The robot's head needs a top cover over its moving camera. One each, 40 a year, indoors, in plain view of shoppers.

Datum: the camera's pan axis, at the top of the metal shelf below it; x across, y rearward, z up, mm.

- The shelf, 4 thick, offers four M4 screws from below at (±114, 30) and (±92, −16).
- The head's lower covers end at z 9.8. Their rim is about 290 wide and runs from y −52 to 125; the outside should flow on from it.
- The camera, 130 wide, pans ±60° and reaches z 96.
- A separate trim frames its view. Its opening in the cap has corners at x ±109, z 18; ±125, z 52; ±89, z 102, rounded by 12, and it wraps back to y 22. The trim is 0.4 smaller all round, stands on the opening's lower edge and is bonded in.

People will push on the head: allow 90 N. The robot may end 265 above the shelf.

A doubly curved shell, 40 times a year, doesn't pay for a mould, so it is printed in PA12 powder and painted. The wall is 3 mm.

The cap starts at z 10.2, which leaves a 0.4 mm seam to the lower covers, and closes at z 115, above the camera's 96. The trim's opening is cut out forward from y 22. An 8 mm band is left below it, so the rim stays one closed ring.

The screws come from below, so nothing shows outside. Four 10 mm bosses stand on the shelf. They lie inward of the wall, so each hangs on a 9 mm wide, 5 mm thick arm that grows out of it; printing allows that undercut. Each boss takes an M4 heat-set insert, 8 mm long, in a 5 mm hole, since threads in nylon wear when the head is opened for service.

The model, in build123d:

```python
"""Head cap. The origin lies on the floor under the robot's drive axle; the brief's datum is at (0, -88, 1385)."""

import functools
import math
from build123d import *

SIDES = (-1, 1)
STANDS, HANGS = (Align.CENTER, Align.CENTER, Align.MIN), (Align.CENTER, Align.CENTER, Align.MAX)
INSERT = {3: (4, 6), 4: (5, 8)}  # heat-set inserts: hole, length


def on(plane, spots, z=0):
    """Places at spots (x, y) of a plane or a place, z above it."""
    return [(plane.location if isinstance(plane, Plane) else plane) * Pos(x, y, z) for x, y in spots]


def under(places, depth=0):
    """The same places, depth lower and upside down."""
    return [place * Pos(0, 0, -depth) * Rot(180, 0, 0) for place in places]


def pairs(*spots):
    """Each spot on the left and on the right."""
    return [(side * x, y) for x, y in spots for side in SIDES]


MAST_Y = -60
HEAD = {  # rings that control the head, by height
    1123: [(0, -104), (28, -104), (52, -103), (68, -98), (76, -86), (79, -72), (79, -58), (78, -42), (66, -28), (34, -24), (0, -23)],
    1125: [(0, -117), (30, -117), (57, -116), (75, -108), (82, -91), (85, -74), (85, -57), (83, -38), (71, -21), (36, -15), (0, -14)],
    1142: [(0, -122), (32, -122), (62, -122), (80, -115), (86, -94), (88, -75), (88, -56), (86, -34), (74, -15), (38, -9), (0, -8)],
    1180: [(0, -123), (34, -123), (66, -123), (85, -115), (91, -95), (94, -76), (94, -55), (91, -31), (78, -10), (40, -3), (0, -2)],
    1225: [(0, -124), (36, -124), (70, -123), (92, -115), (99, -96), (102, -77), (102, -54), (99, -27), (85, -4), (43, 4), (0, 6)],
    1262: [(0, -125), (37, -125), (73, -124), (98, -116), (105, -97), (109, -78), (110, -53), (106, -24), (90, 1), (46, 10), (0, 12)],
    1281: [(0, -125), (38, -125), (75, -124), (101, -117), (108, -97), (118, -78), (120, -53), (112, -22), (93, 4), (47, 13), (0, 15)],
    1286: [(0, -125), (38, -125), (76, -124), (103, -117), (113, -99), (146, -82), (152, -56), (136, -20), (97, 6), (48, 15), (0, 17)],
    1301: [(0, -126), (39, -126), (77, -125), (105, -118), (115, -104), (157, -87), (164, -56), (144, -18), (101, 9), (49, 18), (0, 20)],
    1332: [(0, -127), (40, -127), (79, -126), (108, -119), (118, -112), (157, -98), (163, -56), (144, -15), (104, 13), (51, 23), (0, 25)],
    1360: [(0, -128), (41, -128), (81, -127), (111, -124), (126, -118), (151, -108), (154, -54), (140, -11), (105, 18), (52, 29), (0, 31)],
    1378: [(0, -140), (42, -139), (84, -136), (114, -128), (134, -116), (146, -96), (150, -53), (139, -9), (105, 22), (53, 34), (0, 36)],
    1398: [(0, -140), (42, -139), (84, -136), (113, -127), (132, -111), (143, -86), (146, -52), (137, -8), (104, 24), (53, 36), (0, 38)],
    1423: [(0, -134), (42, -131), (82, -108), (113, -90), (135, -80), (147, -69), (150, -48), (139, -7), (105, 26), (53, 38), (0, 40)],
    1447: [(0, -128), (40, -124), (76, -107), (104, -90), (123, -78), (132, -65), (134, -46), (126, -7), (98, 25), (50, 38), (0, 40)],
    1474: [(0, -124), (35, -120), (66, -104), (90, -88), (105, -77), (111, -64), (112, -45), (106, -9), (84, 22), (44, 34), (0, 36)],
    1497: [(0, -121), (30, -118), (57, -103), (78, -88), (90, -77), (94, -64), (95, -45), (90, -13), (70, 16), (37, 28), (0, 30)],
    1500: [(0, -98), (22, -96), (40, -88), (54, -78), (63, -69), (68, -59), (70, -44), (64, -26), (49, -8), (26, 2), (0, 4)],
}
HEAD_WALL = 3
SEAM_Z = 1395
SEAM = 0.4
VISOR, VISOR_R, VISOR_Y = [(109, 1403), (125, 1437), (89, 1487)], 12, -66  # the opening for the red trim: x, z; it wraps round to VISOR_Y
SHELF_Z = 1385
CAP_BOSSES = pairs((114, -58), (92, -104))


def outline(points, radius=0):
    """A polygon, its corners rounded by radius: one for all, or one for each."""
    area = sum(a[0] * b[1] - a[1] * b[0] for a, b in zip(points, points[1:] + points[:1]))
    with BuildSketch() as sketch:
        Polygon(*(points if area > 0 else points[::-1]), align=None)
        for point, r in zip(points, radius if isinstance(radius, list) else [radius] * len(points)):
            if r:
                fillet(sketch.vertices().sort_by_distance((*point, 0))[0], r)
    return sketch.sketch


def symmetric(half, radius=0):
    """A polygon from the corners of its right half."""
    return outline(half + [(-x, y) for x, y in half[::-1]], radius + radius[::-1] if isinstance(radius, list) else radius)


def block(xs, ys, zs, mode=Mode.ADD):
    """Adds a box between two x, two y and two z."""
    with Locations(tuple(sum(v) / 2 for v in (xs, ys, zs))):
        Box(*(abs(b - a) for a, b in (xs, ys, zs)), mode=mode)


def drill(places, diameter, depth):
    """Holes down from places."""
    with Locations(*places):
        Cylinder(diameter / 2, depth, align=HANGS, mode=Mode.SUBTRACT)


def blend(points, t):
    """The place at t on the cubic B-spline that points control; t = 0 lies by the second point."""
    i = min(max(math.floor(t), 0), len(points) - 4)
    f = t - i
    weights = ((1 - f) ** 3, 3 * f**3 - 6 * f**2 + 4, 3 * (f + f**2 - f**3) + 1, f**3)
    return [sum(w * p[k] for w, p in zip(weights, points[i:])) / 6 for k in range(3)]


def skin(net, wall, low, high, steps):
    """A smooth solid from the plane low to the plane high, one wall inside the surface that net controls.
    net: rings of points from the bottom up, each from the front centre round the right side to the rear centre."""
    past = lambda end, near: [[2 * a - b for a, b in zip(p, q)] for p, q in zip(end, near)]
    rings = [half + [(-x, y, z) for x, y, z in half[-2:0:-1]] for half in [past(net[0], net[1]), *net, past(net[-1], net[-2])]]
    columns = list(zip(*(ring[-1:] + ring + ring[:2] for ring in rings)))
    count, last, wires = 2 * len(rings[0]), steps * (len(net) - 1), []
    for row in range(last + 1):
        here, above = ([blend(column, row / steps + e) for column in columns] for e in (0, 0.001))
        points, end = [], {0: low, last: high}.get(row)
        for k in range(count):
            p, beside, over = (Vector(blend(ring, k / 2 + e)) for ring, e in ((here, 0), (here, 0.001), (above, 0)))
            p -= (beside - p).normalized().cross((over - p).normalized()).normalized() * wall
            points.append(p - end.z_dir * (p - end.origin).dot(end.z_dir) if end else p)
        wires.append(Wire([Edge.make_spline(points, periodic=True, parameters=list(range(count + 1)))]))
    return Solid.make_loft(wires)


@functools.cache
def head_skin(wall=0):
    return skin([[(x, y, z) for x, y in half] for z, half in HEAD.items()], wall, Plane.XY.offset(min(HEAD) + wall), Plane.XY.offset(max(HEAD) - wall), 2)


def head_slice(wall, ys, zs):
    """What lies one wall inside the head's skin, between two y and two z."""
    with BuildPart() as part:
        add(head_skin(wall))
        block((-200, 200), ys, zs, Mode.INTERSECT)
    return part.part


def rooted(sketch, amount):
    """A boss or collar: the sketch, extruded until it ends inside the head's wall."""
    with BuildPart() as part:
        extrude(sketch, amount)
        add(head_skin(HEAD_WALL / 3), mode=Mode.INTERSECT)
    return part.part


def visor_outline(margin=0):
    with BuildSketch(Plane.XZ.offset(-VISOR_Y)) as sketch:
        add(symmetric(VISOR, VISOR_R))
        if margin:
            offset(amount=margin)
    return sketch.sketch


with BuildPart() as cap:
    add(head_slice(0, (-200, 100), (SEAM_Z + SEAM / 2, 1600)))
    add(head_skin(HEAD_WALL), mode=Mode.SUBTRACT)
    with BuildSketch(Plane.XY.offset(SEAM_Z + 1), mode=Mode.PRIVATE) as arms:  # each boss hangs on an arm from the wall
        for x, y in CAP_BOSSES:
            SlotCenterPoint((x * 1.3, MAST_Y + (y - MAST_Y) * 1.3), (x, y), 9)
    add(rooted(arms.sketch, 5))
    with Locations(*on(Plane.XY, CAP_BOSSES, SHELF_Z)):
        Cylinder(5, SEAM_Z + 7 - SHELF_Z, align=STANDS)
    drill(under(on(Plane.XY, CAP_BOSSES, SHELF_Z)), INSERT[4][0], INSERT[4][1] + 2)
    extrude(visor_outline(), 80, mode=Mode.SUBTRACT)

result = cap.part
```
